We need a nozzle round a thruster's propeller, to raise its push and keep cables and fingers away from the blade tips. It is carried from the thruster's neck, upstream of the propeller. 240 a year justify a simple production tool.

Zero is the neck's end face, positive downstream.

- Neck: 38 mm across, from −16 to 0, behind it a 44 mm shoulder. Its end has three M3 threads on a 14.5 mm radius.
- A rotating seal, 19 mm across, comes out of the neck and should be shrouded.
- Propeller: 116 mm across, hub 42 mm, from +7 to +35; blade tips from +16 to +28. It runs both ways at 3,000 rpm.
- Outside diameter at most 150 mm: it sits in a well in a float.

Allow 100 N along the axis. It stays in fresh or sea water for days, and the tip gap must not close up.

The tip gap must survive soaking, so I mould it in PBT with 30% glass, which is stiff and takes up little water.

The ring is 62 mm long, with a bell mouth 140 mm across. Its bore opens from 119 to 121 mm downstream, which is the draft for the mould. At the blade tips the gap is 1.8 to 2 mm.

Four struts join it to a hub that slips over the neck. A 4 mm flange closes the hub's end, takes three countersunk M3 screws and leaves a 20.5 mm eye round the seal. It stops 3 mm short of the propeller.

The struts are 3.6 mm thick at their trailing edge and thin toward the front. That suits both the water and the tool: two mould halves meet at the lip and along those trailing edges, with no slides. At the hub each strut is 16 mm deep, and a quarter of 100 N bends it at about 7 MPa.

The ring alone guards the blade tips only from the side. They lie 20 mm behind its front lip and 30 mm inside its rear one, so a finger or a slack cable would reach them through either end. So each end gets a grille. By ISO 13857, slots of up to 6 mm must lie at least 10 mm from the blades, and slots of up to 8 mm at least 20 mm.

The front grille is moulded on the struts: four hoops, 12 mm deep, with slots just under 6 mm wide. They end 11 mm before the blade tips. Like the struts they thin toward the front, so the tool still needs no slides.

The rear grille must come off for the propeller, so it is a piece of its own, which I ask of the thruster's designer. It fits in the bore from +51 to +58, 23 mm behind the blade tips, and is 120.3 mm across. Between a 44 mm disc and a 2 mm rim it has three hoops, 2 mm thick, on four spokes; that leaves slots of 7.5 mm. Three M3 x 8 button screws go through the ring into threaded pads on its rim. Their holes in the ring are drilled after moulding, and the screws are reached with the thruster out of its well. Without this grille the rear end is open, so no thruster may run before it is fitted.

Grilles cost push: 2 mm round bars would take some 14 N of the 100 at each end. So the hoops are thin blades along the flow, rounded at both edges. They have about a third of a round bar's drag, which makes some 5 N at each end. That is an estimate, and the push must be measured both ways with the grilles on: it must still beat the bare propeller's.

The model, in build123d:

```python
"""Duct. A bell-mouthed nozzle on four struts, moulded along z; its hub sits on the thruster's neck and shrouds the rotating seal.
The struts carry the front grille. The rear grille is a piece of its own, screwed into the bore's end.
z runs downstream; the neck's end face, the brief's zero, lies at z = 168."""

import math
from build123d import *

CLEAR = {2.5: 2.9, 3: 3.4, 4: 4.5, 5: 5.5, 6: 6.6, 8: 9}  # ISO 273 medium
NECK_D = 38
NECK_Z = 152
NECK_END = 168
NECK_SCREW_R = 14.5
DUCT_EYE = 20.5
DUCT_Z, DUCT_L, DUCT_D, DUCT_BORE, DUCT_WALL, DUCT_HUB_D, DUCT_FLANGE, STRUTS, STRUT_T = 195, 62, 140, 119, 4, 44, 4, 4, 3.6
GRILLE_HOOPS, GRILLE_T, GRILLE_L = 4, (1.4, 2), 12  # the front grille's hoops: count, thickness in front and behind, depth
REAR_GRILLE_SCREW = 3.5  # from the outlet to the rear grille's screws
CUT = Mode.SUBTRACT
X = Vector(1, 0, 0)


def sin(degrees):
    return math.sin(math.radians(degrees))


def cos(degrees):
    return math.cos(math.radians(degrees))


def polar(radius, angle):
    return radius * cos(angle), radius * sin(angle)


def circle_of(radius, count, first=0):
    return [polar(radius, first + 360 * k / count) for k in range(count)]


def cham(size):
    return "chamfer", size


def rnd(radius):
    return "round", radius


def outline(corners):
    """A face through corners (x, y); cham() or rnd() as a third entry breaks that corner."""
    spots, pieces = [Vector(c[0], c[1]) for c in corners], []
    for k, corner in enumerate(corners):
        here = spots[k]
        if len(corner) == 2:
            pieces.append([here])
            continue
        kind, size = corner[2]
        back, on = (spots[k - 1] - here).normalized(), (spots[(k + 1) % len(spots)] - here).normalized()
        half = back.get_angle(on) / 2
        run = size if kind == "chamfer" else size * cos(half) / sin(half)
        crown = [here + (back + on).normalized() * (size / sin(half) - size)] if kind == "round" else []
        pieces.append([here + back * run, *crown, here + on * run])
    edges = []
    for piece, following in zip(pieces, pieces[1:] + pieces[:1]):
        if len(piece) > 1:
            edges.append(Edge.make_three_point_arc(*piece) if len(piece) == 3 else Edge.make_line(*piece))
        if (following[0] - piece[-1]).length > 1e-6:
            edges.append(Edge.make_line(piece[-1], following[0]))
    face = Face(Wire(edges))
    return face if face.normal_at().Z > 0 else -face


def half_section(corners):
    """The face that is revolved about Z, from corners (diameter, z)."""
    return Plane.XZ * outline([(d / 2, *rest) for d, *rest in corners])


def countersunk(d, depth):
    """The room of an ISO 10642 screw below z = 0."""
    head, hole = 2.24 * d, CLEAR[d]
    return Solid.revolve(half_section([(0, 0), (head, 0), (hole, (hole - head) / 2), (hole, -depth), (0, -depth)]), 360, Axis.Z)


NECK_HOLES = circle_of(NECK_SCREW_R, 3)
DUCT_INLET, DUCT_PARTING = DUCT_Z - DUCT_L / 2, NECK_END + DUCT_FLANGE

inlet, outlet, flange, throat = DUCT_INLET, DUCT_Z + DUCT_L / 2, DUCT_PARTING, DUCT_BORE + 2 * DUCT_WALL
with BuildPart() as strut:
    extrude(Plane.YZ * outline([(-STRUT_T / 2, flange), (0.5 - STRUT_T / 2, NECK_Z), (STRUT_T / 2 - 0.5, NECK_Z), (STRUT_T / 2, flange)]), DUCT_D / 2, dir=X)
    side = [(DUCT_HUB_D - 2, NECK_Z + 4), (DUCT_D - 7, inlet + 0.6), (throat - 2, flange - 2), (throat - 2, flange), (DUCT_HUB_D - 2, flange)]
    revolve(Rot(0, 0, 180) * half_section(side), Axis.Z, mode=Mode.INTERSECT)
with BuildPart() as duct:
    revolve(half_section([(DUCT_D, inlet), (DUCT_D - 0.05, inlet + 1.8, rnd(1)), (throat, inlet + 7, rnd(5)), (throat - 1.4, outlet, rnd(0.8)),
                          (DUCT_BORE + 2, outlet, rnd(0.8)), (DUCT_BORE, inlet + 4.5, rnd(7)), (DUCT_D - 9, inlet)]), Axis.Z)
    revolve(half_section([(NECK_D + 0.6, NECK_Z + 0.3, cham(0.6)), (DUCT_HUB_D, NECK_Z + 0.3), (DUCT_HUB_D + 0.8, flange),
                          (DUCT_EYE, flange), (DUCT_EYE, NECK_END), (NECK_D + 0.25, NECK_END)]), Axis.Z)
    with PolarLocations(0, STRUTS, 45):
        add(strut.part)
    with Locations(*(Pos(x, y, flange) for x, y in NECK_HOLES)):
        add(countersunk(3, DUCT_FLANGE), mode=CUT)
    # The front grille: even slots between the hub and the bore, each under 6 wide
    hub_d, (front_t, rear_t), end = DUCT_HUB_D + 0.8, GRILLE_T, flange + 1
    slot = (DUCT_BORE - hub_d - 2 * GRILLE_HOOPS * rear_t) / (2 * GRILLE_HOOPS + 2)
    for k in range(1, GRILLE_HOOPS + 1):
        d = hub_d + 2 * k * (slot + rear_t) - rear_t
        revolve(half_section([(d - front_t, end - GRILLE_L, rnd(0.6)), (d + front_t, end - GRILLE_L, rnd(0.6)),
                              (d + rear_t, end, rnd(0.8)), (d - rear_t, end, rnd(0.8))]), Axis.Z)
    # Drilled after moulding, for the rear grille's M3 screws
    with Locations(*(Rot(0, 0, angle) * Pos(DUCT_D / 2, 0, outlet - REAR_GRILLE_SCREW) * Rot(0, 90, 0) for angle in (60, 180, 300))):
        Hole(CLEAR[3] / 2, 12)

result = duct.part
```
